Lid for a chip test socket, 10,000 a year, -40 to 105 °C. Datum: centre of the board's top face, y rearward, z up, lid shut, mm.

- Hinge pin 1.5 at y 11.6, z 9.3, held by base lugs at x ±7.15; a coil spring fills x ±4 between.
- Opens 100°. Base ribs then meet it at x ±4.4 to 6.9, y 14.1, z 15.2 to 16.4. A cable plug stands beyond y 2.8, z 17.25.
- Shut stop: base at z 10.3, x ±10.2 to 11.6, y -7.
- Latch, 16.2 wide, top z 21.4, turns 10° on a pin at y -9.5, z 15.4, knurled 1.63 at one end. Its 3.0 spring ends at y -5.35, z 19.4.
- Sprung plate 20.8 x 12.8 x 1 rises 1.1 from z 11.7. A round notch 1.9 across, centred at x -10.5, y 0, takes the lid's key. Four 3.2 springs, 3.5 long, at x ±4.3, ±7.8, y 0. Hooks at x ±6.2 to 8.8, y ±4.65 hang at z 16.4.

Finger: 15 N down. Open: 10 N at the front edge.

Two pins, a latch and a sprung plate all take their places from this piece, so it is one stiff moulding in glass-filled PPS, with side cores for the bores.

The finger must not shut the lid by the latch, or it would push the latch open. A press bar 11 mm wide therefore rises to z 22, with ribs 0.2 higher. Its front face also stops the released latch at 10°, and a pocket in it holds the latch spring.

Behind the bar the roof stays at z 17, which clears the cable plug by 0.25 when open.

The knuckles are 3 wide and turn freely on 1.70 bores. Their eyes are off-centre, with 1.7 of wall behind the pin and 0.8 ahead, because the open stop loads the rear. The ears' bores are 1.56, and one of them grips the latch pin's knurl.

Below, a pocket guides the plate, spigots centre its springs, and stepped windows catch its hooks. Two feet at the front corners land on the base.

The model, in FreeCAD:

```python
"""Lid."""

import FreeCAD as App
import Part
from FreeCAD import Vector
import math

DRAFT = 0.5
BASE_X = 11.6
FRONT = -11.4
REAR = 13.2
FRONT_TOP = 10.3
WELL_X = 10.2
HINGE_Y = 11.6
HINGE_Z = 9.3
PIN_FIT = 1.56
PIN_FREE = 1.7
HEEL_Z = 16.4
KNUCKLE_X = (4.05, 7.05)
KNUCKLE_R = 2.1  # the eye is thickest behind the pin, where the stop loads it
LID_X, LID_FRONT, LID_REAR, LID_GAP_Y, LID_Z = 11.55, -7.4, 9.95, 8.8, 11.7
EAR_X, EAR_Z = 8.1, (14.4, 20.8)
LID_TOP, EAR_SLOPE_Y = 17, (-8, -6)  # the open lid clears 14 mm jumper housings on the rear header
PRESS_X, PRESS_REAR, PRESS_Z, PRESS_CORE_X, PRESS_CORE_D = 5.5, -4.4, 22, 3.55, 2  # the bar by which the lid is pressed shut
LID_CORE_X, LID_CORE_Y = (5, 9), (7.4, 8.9)  # a full wall behind the pocket
PLATE_X, PLATE_Y, PLATE_TOP, PLATE_KEY_R = 10.4, 6.4, 12.7, 0.75
VENT_D = 1
HOOK_X, HOOK_Y = (6, 9), 4.65
HOOK_Z = 16.4
HOOK_T = 1.05
BARB = 0.5
PLATE_TRAVEL = 1.1
SPRING_D = 3.2
SPRING_L = 3.5
SPIGOT_D = 2.2
CEILING, SPRING_X = 15.2, (4.3, 7.8)  # springs in one row let the pad rock flat onto the chip
SPRING_TOP, SPIGOT_L = PLATE_TOP + SPRING_L, (SPRING_L - PLATE_TRAVEL) / 2
LATCH_TOP = 21.4
PIVOT_Y = -9.5
PIVOT_Z = 15.4
EYE_R = 1.75
BUTTON_Y = -9.4
RELEASE = 10
LATCH_SPRING_D = 3
LATCH_SPRING_L = 4.5
LATCH_SPRING_Y = -9.85
LATCH_SPRING_Z = 19.4


def spans(size):
    """One size is a half width; two limits give a mirrored pair."""
    return [size, (-size[1], -size[0])] if isinstance(size, tuple) else [(-size, size)]


def plan(x0, x1, y0, y1, z, r):
    """A rectangular wire at height z with corner radius r."""
    if not r:
        return Part.makePolygon([Vector(x0, y0, z), Vector(x1, y0, z), Vector(x1, y1, z), Vector(x0, y1, z), Vector(x0, y0, z)])
    corners = [(x1 - r, y0 + r, 270), (x1 - r, y1 - r, 0), (x0 + r, y1 - r, 90), (x0 + r, y0 + r, 180)]
    arcs = [Part.makeCircle(r, Vector(x, y, z), Vector(0, 0, 1), turn, turn + 90) for x, y, turn in corners]
    edges = []
    for n, arc in enumerate(arcs):
        edges += [Part.makeLine(arcs[n - 1].Vertexes[-1].Point, arc.Vertexes[0].Point), arc]
    return Part.Wire(edges)


def block(x, y, z, angle=DRAFT, r=0):
    """A rectangular boss or pocket with corner radius r, symmetric in x, drafted so that it narrows from z[0] to z[1]."""
    y0, y1 = spans(y)[0]
    inset = abs(z[1] - z[0]) * math.tan(math.radians(angle))
    solids = []
    for x0, x1 in spans(x):
        start = plan(x0, x1, y0, y1, z[0], r)
        end = plan(x0 + inset, x1 - inset, y0 + inset, y1 - inset, z[1], r - inset if r else 0)
        solids.append(Part.makeLoft([start, end], True, True))
    return solids


def across(x, outline):
    """A side outline of (y, z) points, extruded across x."""
    solids = []
    for x0, x1 in spans(x):
        side = Part.makePolygon([Vector(x0, y, z) for y, z in outline + outline[:1]])
        solids.append(Part.Face(side).extrude(Vector(x1 - x0, 0, 0)))
    return solids


def rounds(places, d, z):
    """Upright pegs or holes from z[0] up to z[1]."""
    return [Part.makeCylinder(d / 2, z[1] - z[0], Vector(x, y, z[0])) for x, y in places]


def cross_round(y, z, d, x=BASE_X):
    """A bore or boss along x."""
    return [Part.makeCylinder(d / 2, x1 - x0, Vector(x0, y, z), Vector(1, 0, 0)) for x0, x1 in spans(x)]


def front_round(x, z, d, y):
    """A boss or hole from y[0] back to y[1]."""
    return Part.makeCylinder(d / 2, y[1] - y[0], Vector(x, y[0], z), Vector(0, 1, 0))


def row(count, pitch):
    return [(n - (count - 1) / 2) * pitch for n in range(count)]


PAD_SPRINGS = [(way * x, 0) for way in (-1, 1) for x in SPRING_X]
SPRING_POCKETS = ((SPRING_X[0] - SPRING_D / 2 - 0.2, SPRING_X[1] + SPRING_D / 2 + 0.2), SPRING_D / 2 + 0.2, (CEILING, SPRING_TOP))
PRESS_FRONT = PIVOT_Y + (BUTTON_Y - PIVOT_Y) * math.cos(math.radians(RELEASE)) + (LATCH_TOP - PIVOT_Z) * math.sin(math.radians(RELEASE))  # stops the released latch
PRESS_HOLES = [(x, LATCH_SPRING_Z, PRESS_CORE_D if x else LATCH_SPRING_D + 0.3, (FRONT, LATCH_SPRING_Y + LATCH_SPRING_L)) for x in row(3, PRESS_CORE_X)]
HEEL_Y = LID_REAR + 2 * KNUCKLE_R

inner, outer = KNUCKLE_X
lid = block(LID_X, (FRONT - 1, REAR + 1), (LID_Z, EAR_Z[1]))[0]
lid = lid.common(across(BASE_X, [(LID_FRONT, LID_Z), (LID_FRONT, EAR_Z[0]), (FRONT + 0.1, EAR_Z[0]), (FRONT + 0.2, EAR_Z[1]),
                                 (EAR_SLOPE_Y[0], EAR_Z[1]), (EAR_SLOPE_Y[1], LID_TOP), (LID_REAR - 0.1, LID_TOP), (LID_REAR, LID_Z)])[0])
lid = lid.makeFillet(0.5, [e for e in lid.Edges if e.CenterOfMass.z > LID_TOP - 0.1 and abs(e.CenterOfMass.x) > EAR_X])
# room for the latch to turn between the ears
lid = lid.cut(block(EAR_X + 0.1, (FRONT - 1, LID_FRONT), (EAR_Z[1], LID_Z)))
lid = lid.cut(block(EAR_X + 0.1, (FRONT - 1, 0), (EAR_Z[1], LID_TOP))).removeSplitter()
lid = lid.fuse(cross_round(PIVOT_Y, PIVOT_Z, 2 * EYE_R, (EAR_X + 0.1, LID_X - 0.1))).removeSplitter()
# the ribbed press bar stands above the latch and holds its spring
lid = lid.fuse(block(PRESS_X, (PRESS_FRONT - 0.2, PRESS_REAR), (LID_Z, PRESS_Z))).removeSplitter()
lid = lid.cut(across(EAR_X, [(FRONT, LID_Z), (LID_FRONT, LID_Z), (LID_FRONT, LID_Z + 1), (LID_FRONT + 0.25, LID_TOP),
                             (PRESS_FRONT, LID_TOP + 0.3), (PRESS_FRONT, PRESS_Z), (FRONT, PRESS_Z)])).removeSplitter()
lid = lid.makeFillet(0.4, [e for e in lid.Edges if e.CenterOfMass.z > PRESS_Z - 0.01])
for y in row(3, 1):
    middle = (PRESS_FRONT + PRESS_REAR) / 2 + y
    lid = lid.fuse(block(PRESS_X - 1, (middle - 0.3, middle + 0.3), (PRESS_Z, PRESS_Z + 0.2), angle=30))
lid = lid.cut([front_round(*hole) for hole in PRESS_HOLES])
lid = lid.fuse(block((WELL_X, LID_X), (LID_FRONT, -PLATE_Y - 0.15), (LID_Z, FRONT_TOP))).removeSplitter()  # feet that stop the shut lid
# knuckles, whose heels stop the open lid
knuckles = []
for x0, x1 in spans(KNUCKLE_X):
    front_low, rear_low = Vector(x0, LID_REAR, HINGE_Z), Vector(x0, HEEL_Y, HINGE_Z)
    front_high, rear_high = Vector(x0, LID_REAR, LID_Z), Vector(x0, HEEL_Y, LID_Z)
    eye = Part.Arc(front_low, Vector(x0, LID_REAR + KNUCKLE_R, HINGE_Z - KNUCKLE_R), rear_low).toShape()
    side = Part.Wire([Part.makeLine(front_high, front_low), eye, Part.makeLine(rear_low, rear_high), Part.makeLine(rear_high, front_high)])
    knuckles.append(Part.Face(side).extrude(Vector(x1 - x0, 0, 0)))
lid = lid.fuse(knuckles + block(KNUCKLE_X, (PLATE_Y, HEEL_Y), (LID_Z, LID_TOP))).removeSplitter()
lid = lid.cut(across(BASE_X, [(HEEL_Y, HEEL_Z), (HEEL_Y, LID_TOP), (LID_REAR - 0.1, LID_TOP)]))
lid = lid.cut(block(inner, (LID_GAP_Y, HEEL_Y + 1), (LID_Z, LID_TOP), -DRAFT)).removeSplitter()
# pocket, key, spring spigots and hook windows for the pressure plate
lid = lid.cut(block(PLATE_X + 0.15, PLATE_Y + 0.15, (LID_Z, CEILING), r=0.4))
lid = lid.fuse(Part.makeCone(PLATE_KEY_R, PLATE_KEY_R + 0.05, CEILING - LID_Z, Vector(-PLATE_X - 0.1, 0, LID_Z))).removeSplitter()
lid = lid.cut(block(*SPRING_POCKETS, r=1.2))
lid = lid.fuse(rounds(PAD_SPRINGS, SPIGOT_D, (SPRING_TOP - SPIGOT_L, SPRING_TOP))).removeSplitter()
for outside, floor in ((HOOK_Y + 0.15, CEILING), (HOOK_Y + BARB + 0.25, HOOK_Z)):
    for y in spans((HOOK_Y - HOOK_T - BARB, outside)):
        lid = lid.cut(block(HOOK_X, y, (LID_TOP, floor)))
lid = lid.cut(block(LID_CORE_X, LID_CORE_Y, (LID_Z, CEILING), r=0.25))
lid = lid.cut(rounds([(0, 0)], 2 * VENT_D, (CEILING, LID_TOP)))
lid = lid.cut(cross_round(HINGE_Y, HINGE_Z, PIN_FREE))
lid = lid.cut(cross_round(PIVOT_Y, PIVOT_Z, PIN_FIT))

result = lid.removeSplitter()
Part.show(result)
```
